Two upright legs carry the pull-up handle by which a person pushes a 60 kg robot when it is dead. Each leg slides in a plastic guide of 16.2 mm bore and 70 mm length. Heights are from the guide's middle. Stowed, a grip with a 16.1 mm bore covers the leg from +48 to +70 and is held by a 3 mm cross pin at +59. The handle rises 220 mm and must stop there against the guide's lower end. A sprung 4 mm ball in the guide's middle presses on the leg's front and should hold it both stowed and raised. An actuator below leaves room down to -268. The push is 100 N, shared by both legs. 6,000 legs a year.

Raised, the grip is 280 mm above the guide's middle and 245 above its upper end. Half of 100 N there bends the leg with 12.2 N m. A 16 mm tube with a 1.5 mm wall has a section modulus of 227 mm³, so the stress is 54 MPa, comfortable for 6063-T6. Solid bar would only add weight.

The tube is sawn to 334 mm, which ends 4 mm above the actuator, and cross drilled with 3 mm holes. Two lie in the front wall only, 220 mm apart, where the ball drops in. One through hole takes the grip's pin. The last, 7.5 mm from the lower end and at right angles to the others, takes a pin that meets the guide at full height. The raised leg still fills all 70 mm of the guide.

Anodising after drilling gives a hard surface for sliding and covers the holes too.

The model, in FreeCAD:

```python
"""Handle tube, upright: its lower end is at z = 0 and its front faces -y. Stowed, the guide's middle is at z = 264.

HANDLE_Z, HANDLE_GUIDE_Z and GRIP_PIN_Z are heights above the floor, with the handle stowed.
"""

import FreeCAD as App
import Part
from FreeCAD import Vector

HANDLE_Z = (211, 545)
HANDLE_TRAVEL = 220
HANDLE_GUIDE_Z, HANDLE_GUIDE_L, HANDLE_D = 475, 70, 16
GRIP_PIN_Z = 534
X, Y = Vector(1, 0, 0), Vector(0, 1, 0)


def coil(outer, wire, length):
    return Part.makeCylinder(outer / 2, length).cut(Part.makeCylinder(outer / 2 - wire, length))


def handle_holes():
    """(height, axis, through both walls) in a handle tube: stop pin, grip pin and two detents."""
    detent = HANDLE_GUIDE_Z - HANDLE_Z[0]
    stop = detent - HANDLE_GUIDE_L / 2 - HANDLE_TRAVEL - 1.5
    return [(stop, X, True), (GRIP_PIN_Z - HANDLE_Z[0], Y, True), (detent, Y, False), (detent - HANDLE_TRAVEL, Y, False)]


p = coil(HANDLE_D, 1.5, HANDLE_Z[1] - HANDLE_Z[0])
for z, axis, through in handle_holes():
    p = p.cut(Part.makeCylinder(3 / 2, 20 if through else 10, Vector(0, 0, z) - axis * 10, axis))

result = p
Part.show(result)
```
